Purpose: join an air cylinder's rod to a slide's carriage, pushing and pulling without side force on the rod.

Distances run outward from the flat floor of the carriage's pocket.
- A fixed steel housing stands on the floor, with a cup of 24 mm diameter, 3.3 mm deep, then a 16.1 mm bore up to 15.7 mm.
- A cover with a 17 mm hole ends at 21.1 mm.
- Float wanted: 0.8 mm sideways, 0.1 mm endwise.
- Rod end: 5/16-24 thread, of which 9.5 mm is to engage, then a 6.35 mm point 4.2 mm long. The point must come to rest at 16.35 mm, as this sets the piston's travel.
- A 1/2 in jam nut locks against the outer end, and a spanner must hold this piece outside the cover.
- Nothing beyond 35 mm.
- 546 N push, 512 N pull. 500 a year.

The piece has to slide sideways under load, so both directions of force get flat, greased faces. A flange of 22.4 x 3.2 mm fits the cup with 0.8 mm all round and 0.1 mm endwise. Push goes into the pocket's floor. Pull goes into the housing over about 175 mm², 2.9 MPa. The 14.5 mm neck has the same 0.8 mm in the housing's bore and stays clear of the cover.

Free-cutting steel suits a turned and tapped piece at these stresses. The hexagon is milled afterwards and the nut is zinc plated.

The hole sets the piston's travel. It is tapped 10.5 mm deep for 9.5 mm of rod thread, then runs on at 6.9 mm to a flat floor for the rod's point. At 13.7 mm deep in a nut 30.1 mm long, that floor lies at 16.35 mm. The nut stands 9 mm out of the cover, with a 1/2 in hexagon for the same spanner as the jam nut.

CAD program (build123d, mm):

```python
"""Coupler nut. The flange stands on z = 0; the rod's point bears on the flat floor of the tapped hole."""

from collections import namedtuple
from build123d import *

INCH = 25.4
Thread = namedtuple("Thread", "name d pitch drill")
UNF_5_16 = Thread("5/16-24 UNF", 5 / 16 * INCH, INCH / 24, 6.9)
EDGE = 0.3  # broken edge
LEAD = 0.4  # lead-in at the mouth of a hole
COVER_T = 0.20 * INCH
ROD_ENGAGED = 3 / 8 * INCH
ROD_POINT_L = 4.2
COUPLER_AF, COUPLER_HEX_L, COUPLER_PROUD = INCH / 2, INCH / 2, 9
COUPLER_TIP_D, COUPLER_TIP_L = COUPLER_AF - 0.2, 0.6  # the hexagon's chamfer
COUPLER_NECK_D, COUPLER_TAP, COUPLER_HOLE_L = 14.5, ROD_ENGAGED + 1, ROD_ENGAGED + ROD_POINT_L
FLANGE_D, FLANGE_T = 22.4, 3.2
HOUSING_PILOT_L = 4.5
HOUSING_THREAD_L = 7.2
HOUSING_HEX_L = 4
HOUSING_L = HOUSING_PILOT_L + HOUSING_THREAD_L + HOUSING_HEX_L
HOUSING_ROOM_DEPTH = HOUSING_L + EDGE  # in the carriage
COUPLER_L = HOUSING_ROOM_DEPTH + COVER_T + COUPLER_PROUD
HANGING = (Align.CENTER, Align.CENTER, Align.MAX)


def half_section(*points):
    """The sketch that a round piece is revolved from; points are (diameter, z)."""
    with BuildSketch(Plane.XZ) as section:
        with BuildLine():
            Polyline(*[(d / 2, z) for d, z in points], close=True)
        make_face()
    return section.sketch


def led_hole(d, depth, lead=LEAD):
    """A hole with a 45 degree lead-in, at the current places."""
    Cylinder(d / 2, depth, align=HANGING, mode=Mode.SUBTRACT)
    Cone(d / 2, d / 2 + lead, lead, align=HANGING, mode=Mode.SUBTRACT)


def wrench_hexagon(across_flats, z, length):
    """Cuts a round boss to a hexagon, from z downward."""
    with BuildSketch(Plane.XY.offset(z)) as waste:
        Circle(across_flats)
        RegularPolygon(across_flats / 2, 6, major_radius=False, mode=Mode.SUBTRACT)
    extrude(waste.sketch, -length, mode=Mode.SUBTRACT)


with BuildPart() as nut:
    revolve(half_section(
        (0, 0), (FLANGE_D - 2 * EDGE, 0), (FLANGE_D, EDGE), (FLANGE_D, FLANGE_T), (COUPLER_NECK_D, FLANGE_T),
        (COUPLER_NECK_D, COUPLER_L - COUPLER_TIP_L), (COUPLER_TIP_D, COUPLER_L), (0, COUPLER_L)), Axis.Z)
    wrench_hexagon(COUPLER_AF, COUPLER_L, COUPLER_HEX_L)
    with Locations((0, 0, COUPLER_L)):
        led_hole(UNF_5_16.d, COUPLER_TAP, EDGE)
        Hole(UNF_5_16.drill / 2, COUPLER_HOLE_L)

result = nut.part
```
